Below its blades, a vacuum pump's one-piece rotor has four plain discs, 136 mm across, 3 mm thick and 9 mm apart, on a 66 mm drum, which drag gas anticlockwise, seen from above, at about 1 mbar. Five split ring layers fill the spaces, each joint between layers lying at the middle of a disc; this part is the half of a layer that hands gas down from one disc to the next, and a plain half completes the circle. Layers stand in a 168 mm casing bore, are clamped at the rim outside 164 mm, and are each turned 45° from the last on four common 3 mm dowels, 90° apart on a 160.9 mm circle; the rotor may warm by 100 K and shift 0.1 mm axially and 0.2 mm sideways, and at five per pump 5,000 halves are needed a year.

Since the rotor is one piece, the layer has to come in from the sides, hence a half ring. It is milled from 6061-T6 plate on both faces, 9 mm thick.

- **Disc room:** each face has a 1.9 mm deep pocket for half a disc, with 0.4 mm at its face and 0.6 mm at its rim. Heat takes 68 × 24e-6 × 100 = 0.16 mm of the rim gap and sideways shift 0.2 mm.
- **Channels:** 20 mm wide and 3.7 mm deep, they wrap the disc's rim. With the plain half they run 315°. A 1.6 mm floor separates upper from lower.
- **Stripper:** between the channel's ends about 29 mm of land stays close to the disc and keeps most gas from going round again.
- **Port:** a 19 mm hole joins the end of the upper channel to the start of the lower one.
- **Dowel holes:** four, 45° apart, so one kind of half fits every layer. Two are used at a time.

The model, in FreeCAD:

```python
"""Drag port half. Each face holds half a disc's room and half its channel; the port joins the two channels."""

import FreeCAD as App
import Part
from FreeCAD import Vector
from math import cos, radians, sin

STACK_D = 168
SLIP = 0.1
DISC_D = 136
DISC_T = 3
DRAG_PITCH = 9
DRAG_GAP = 0.4
DRAG_SIDE_GAP = 0.6
CHANNEL_R, CHANNEL_W, CHANNEL_DEEP, STAGE_TURN = 64, 20, 3.7, 45
DOWEL_D = 3
DISC_ROOM = DISC_T / 2 + DRAG_GAP
DRUM_D = 66
NEST_D = 164
STATOR_BORE = DRUM_D + 5


def polar(r, angle):
    return Vector(r * cos(radians(angle)), r * sin(radians(angle)), 0)


DOWEL_R = (NEST_D - SLIP - DOWEL_D) / 2
DOWEL_HOLES = [polar(DOWEL_R, a + STAGE_TURN / 2) for a in range(0, 180, STAGE_TURN)]
PORT_ANGLE = 90
PORT_RUNS = [(0, PORT_ANGLE), (PORT_ANGLE + STAGE_TURN, 180)], [(0, PORT_ANGLE - STAGE_TURN), (PORT_ANGLE, 180)]


def channel(start, end, z):
    """The round-ended outline of a channel, as a face at height z."""
    inside, outside = CHANNEL_R - CHANNEL_W / 2, CHANNEL_R + CHANNEL_W / 2
    middle = (start + end) / 2
    start_tip = polar(CHANNEL_R, start) + polar(CHANNEL_W / 2, start - 90)
    end_tip = polar(CHANNEL_R, end) + polar(CHANNEL_W / 2, end + 90)
    arcs = [
        Part.Arc(polar(outside, start), polar(outside, middle), polar(outside, end)),
        Part.Arc(polar(outside, end), end_tip, polar(inside, end)),
        Part.Arc(polar(inside, end), polar(inside, middle), polar(inside, start)),
        Part.Arc(polar(inside, start), start_tip, polar(outside, start)),
    ]
    face = Part.Face(Part.Wire([arc.toShape() for arc in arcs]))
    return face.translated(Vector(0, 0, z))


def holes(part, places, d, depth):
    """Sinks holes into the part, up from its bottom face."""
    for place in places:
        part = part.cut(Part.makeCylinder(d / 2, depth, place))
    return part


runs = PORT_RUNS

half = Part.makeCylinder((STACK_D - SLIP) / 2, DRAG_PITCH, Vector(0, 0, 0), Vector(0, 0, 1), 180)
half = half.cut(Part.makeCylinder(STATOR_BORE / 2, DRAG_PITCH))
for z, way, arcs in ((DRAG_PITCH, -1, runs[0]), (0, 1, runs[1])):
    base = Vector(0, 0, min(z, z + way * DISC_ROOM))
    half = half.cut(Part.makeCylinder(DISC_D / 2 + DRAG_SIDE_GAP, DISC_ROOM, base))
    for start, end in arcs:
        half = half.cut(channel(start, end, z).extrude(Vector(0, 0, way * CHANNEL_DEEP)))
half = holes(half, [polar(CHANNEL_R, PORT_ANGLE)], CHANNEL_W - 1, DRAG_PITCH)
half = holes(half, DOWEL_HOLES, DOWEL_D + 0.2, DRAG_PITCH)

result = half.removeSplitter()
Part.show(result)
```
